A hair straightener's cord must turn without end at the handle, and this body joins the cord to two slip contacts: a 2 mm pin and, round it, a 7 mm sleeve. Along the turning axis, from the hinge pivot, the pin's tip is at 13 mm and the sleeve starts at 18.6 mm; they are gripped at 13.5 to 16.5 mm and 19 to 22 mm, need 2.5 mm of surface between them at 240 V, and are already wired to the cord, whose 5.6 mm sheath leaves sideways at 46 mm. A fork from 24.8 to 26.4 mm, with a half-round notch of 4.65 mm radius, must hold it against a 60 N tug on the cord, in line with the axis; behind the fork a bore of 6.76 mm radius, opening to 6.87 mm at 35.5 mm, guides it, and a soft elbow is moulded over all that follows. The yearly number is 300,000.

Moulding the body straight over the wired contacts fixes and insulates them in one shot. Flame-retardant PA6 with 30% glass is stiff enough for the bearing rings and tough enough for the tug.

The nose starts at 17.5 mm, ahead of the sleeve, which puts about 3.3 mm of surface between pin and sleeve.

A collar of 6 mm radius sits in front of the fork, and the neck, of 4.5 mm radius, runs in its notch. Half the collar bears on the fork, with 60 / 23 = 2.6 MPa of shear at its root. End play is about 0.35 mm each way.

Two rings turn in the bore with about 0.1 mm of radial play. They are set apart so that the tug, which acts beside the axis where the cord leaves, can't cock the body. Taken 10 mm off the axis, it bends the neck with 60 x 10 = 600 N·mm, or about 8 MPa.

Inside the elbow, a flange keys the soft moulding lengthwise, and a spur of 8 mm encloses the end of the cord's sheath.

CAD program (CadQuery, mm):

```python
"""Swivel core."""

import math
import cadquery as cq

RELIEF_X = 46
RELIEF_L = 41
CORD_D = 5.6
FORK_X = 25.6
FORK_T = 1.6
NECK_R, COLLAR_R, COLLAR_X, NOSE_X, CORE_END = 4.5, 6, 22.8, 17.5, 50.5  # the plug's core
JOURNALS, KEY_X = [(6.65, 26.75, 28.75), (6.75, 33.6, 36.8)], (39, 40.6)  # its two rings in the housing's bore (radius, from, to), its flange in the elbow
CORE_D, CORE_Z, SHEATH_Y, SPUR_D, SPUR_L = 2.2, 1.3, 3, 8, 5.5  # the cord's 0.75 mm2 cores, the end of its sheath
PIN_D, PIN_X, PIN_EDGE, PIN_GROOVE, PIN_GROOVE_Z = 2, (13, 23.5), 0.2, 1.7, (7.5, 8.3)
CRIMP_D, CRIMP_L = 2.4, 4  # the pin's barrel for the live core, drawn before it is crimped
SLEEVE_D, SLEEVE_WALL, SLEEVE_X, SLEEVE_L = 7, 0.5, 18.6, 10
TAG_MITRE, TAG_HOLE_Z = 55, 12  # the sleeve's slanted end is a tag; the neutral core is hooked through it and soldered
TAG_END = SLEEVE_X + SLEEVE_L + SLEEVE_D / 2 * math.tan(math.radians(TAG_MITRE))


def turned(profile):
    """The solid that an outline of (place along the x axis, radius) sweeps."""
    return cq.Workplane("XY").polyline(profile).close().revolve(360, (0, 0, 0), (1, 0, 0))


def plug_body():
    """The outside of the swivel plug's core: a spine with rings, and a spur round the end of the cord's sheath."""
    nose, outline = SLEEVE_D / 2, []
    for r, x0, x1 in ((COLLAR_R, COLLAR_X, FORK_X - FORK_T / 2 - 0.35), *JOURNALS, (COLLAR_R, *KEY_X)):
        outline += [(x0, NECK_R if outline else nose), (x0 + 0.05, r), (x1 - 0.05, r), (x1, NECK_R)]
    spine = turned([(NOSE_X, 0), (NOSE_X + 0.05, nose - 0.3), (NOSE_X + 0.6, nose), *outline, (CORE_END - 0.1, NECK_R), (CORE_END, 0)])
    spur = cq.Workplane("XZ", origin=(RELIEF_X, 0, 0)).circle(SPUR_D / 2).extrude(SPUR_L)
    return spine.union(spur)


CORD_CORES = {colour: [(x, 0, z), (RELIEF_X - SHEATH_Y, 0, side * CORE_Z), (RELIEF_X, -SHEATH_Y, side * CORE_Z)]  # from its contact to the sheath
              for colour, x, z, side in (("brown", PIN_X[1] + CRIMP_L, 0, -1), ("blue", TAG_END - 0.5, SLEEVE_D / 2 - CORE_D / 2 - 0.1, 1))}


def sheath():
    return cq.Workplane("XZ", origin=(RELIEF_X, -SHEATH_Y, 0)).circle(CORD_D / 2).extrude(RELIEF_L)


def wired_contacts():
    """What the core is moulded over: pin and sleeve, joined to the cord's two cores."""
    wired = make_plug_pin().union(make_plug_sleeve()).union(sheath())
    for start, bend, end in CORD_CORES.values():
        path = (
            cq.Workplane("XY")
            .spline([start, bend], tangents=[(1, 0, 0), (1, 0, 0)])
            .tangentArcPoint(end, relative=False)
        )
        wired = wired.union(
            cq.Workplane("YZ", origin=start).circle(CORE_D / 2).sweep(path, transition="transformed")
        )
    x0, z0, z1 = SLEEVE_X + TAG_HOLE_Z - 1, 2, SLEEVE_D / 2 + 0.1
    solder = cq.Workplane("XY").box(TAG_END - x0, 1.6, z1 - z0, centered=(False, True, False)).translate((x0, 0, z0))
    return wired.union(solder)  # the neutral copper in its solder


def make_plug_pin():
    r, (x0, neck), top = PIN_D / 2, PIN_X, PIN_X[1] + CRIMP_L
    g0, g1 = (x0 + z for z in PIN_GROOVE_Z)
    return turned([
        (x0, 0), (x0, r - PIN_EDGE), (x0 + PIN_EDGE, r),
        (g0, r), (g0, PIN_GROOVE / 2), (g1, PIN_GROOVE / 2), (g1, r),  # keys it in the core
        (neck - PIN_EDGE, r), (neck, CRIMP_D / 2), (top, CRIMP_D / 2), (top, 0),
    ])


def make_plug_sleeve():
    tube = (
        cq.Workplane("YZ", origin=(SLEEVE_X, 0, 0))
        .circle(SLEEVE_D / 2)
        .circle(SLEEVE_D / 2 - SLEEVE_WALL)
        .extrude(2 * SLEEVE_L)
    )
    middle, slant = SLEEVE_X + SLEEVE_L, SLEEVE_D * math.tan(math.radians(TAG_MITRE))
    mitre = (
        cq.Workplane("XZ")
        .polyline([(SLEEVE_X - 1, -SLEEVE_D), (middle - slant, -SLEEVE_D), (middle + slant, SLEEVE_D), (SLEEVE_X - 1, SLEEVE_D)])
        .close()
        .extrude(SLEEVE_D, both=True)
    )
    return tube.intersect(mitre)


result = plug_body().cut(wired_contacts())
```
